A wafer lift has a frame at its front that holds a sensor above the base. This upright carries the frame's right end. Measure x outward from the base's side face, y back from its front and z up from its underside, in mm.
- Base: a flat side 38 high, with M6 threads at (y, z) = (9.5, 30), (25.5, 8.5) and (41.5, 30).
- Top angle, 51 × 51 × 6: its upper face lies at z = 254, and its other leg hangs down at the back with its outer face at y = 51. Two M4 screws come down through it at x = 7.75, y = 13.5 and 37.5.
- A bar on the moving platform turns behind the frame and sweeps forward to y = 51.8.
- Worst load: 100 N downward at y = 51, if the platform is lowered with its cradle open.
- Cleanroom air. We need 300 a year and have no money for dies.

Strength doesn't set the size here. At the top, where the section is 15.5 × 45 mm, the load bends it with 100 × 28.5 / 5,230 = 0.5 MPa. The screws and the turning bar decide the shape.

It is milled from 6061-T6 flat bar, which is light and needs no tooling beyond a jig for the end threads. The 15.5 mm thickness sinks the M6 heads flush and leaves 9.5 mm under them. It also puts the M4 threads in the middle of the top end, with 5.75 mm of metal on each side.

The angle's rear leg lies in a rebate 6 mm deep. Screwed on behind the upright, it would reach y = 57 and the bar would hit it. The rebate runs 0.3 mm lower than the leg, so that the angle rests on the upright's top and not on the leg's edge.

CAD program (FreeCAD, mm):

```python
"""Right upright."""

import FreeCAD as App
import Part
from FreeCAD import Vector

UP = Vector(0, 0, 1)
RIGHT = Vector(1, 0, 0)
PITCH = {1.6: 0.35, 2: 0.4, 2.5: 0.45, 3: 0.5, 4: 0.7, 5: 0.8, 6: 1}
CLEAR = {2: 2.2, 2.5: 2.9, 3: 3.4, 4: 4.5, 5: 5.5, 6: 6.6, 8: 9}
COUNTERBORE = {2.5: 5.3, 3: 6, 4: 8, 6: 11}
UPRIGHT_T, UPRIGHT_D, FRAME_H, ANGLE_T = 15.5, 51, 254, 6
UPRIGHT_SCREWS, UPRIGHT_SINK = [(9.5, 30), (25.5, 8.5), (41.5, 30)], 6  # y, z
ANGLE_SCREW_Y = (13.5, 37.5)


def slab(x, y, z):
    """A box between limits."""
    return Part.makeBox(x[1] - x[0], y[1] - y[0], z[1] - z[0], Vector(x[0], y[0], z[0]))


def drilled(shape, points, way, diameter, depth):
    for point in points:
        shape = shape.cut(Part.makeCylinder(diameter / 2, depth, point, way * -1))
    return shape


def tapped(shape, points, way, thread, depth):
    """Blind threads, with the core hole three pitches deeper."""
    shape = drilled(shape, points, way, thread, depth)
    return drilled(shape, points, way, thread - PITCH[thread], depth + 3 * PITCH[thread])


def counterbored(shape, points, way, thread, through, sink):
    shape = drilled(shape, points, way, CLEAR[thread], through)
    return drilled(shape, points, way, COUNTERBORE[thread], sink)


def make_right_upright():
    top = FRAME_H - ANGLE_T
    upright = slab((0, UPRIGHT_T), (0, UPRIGHT_D), (0, top))
    upright = upright.cut(slab((0, UPRIGHT_T), (UPRIGHT_D - ANGLE_T, UPRIGHT_D), (FRAME_H - UPRIGHT_D - 0.3, top)))  # rebate for the angle's leg
    upright = counterbored(upright, [Vector(UPRIGHT_T, y, z) for y, z in UPRIGHT_SCREWS], RIGHT, 6, UPRIGHT_T, UPRIGHT_SINK)
    upright = tapped(upright, [Vector(UPRIGHT_T / 2, y, top) for y in ANGLE_SCREW_Y], UP, 4, 12)
    return upright


result = make_right_upright()
Part.show(result)
```
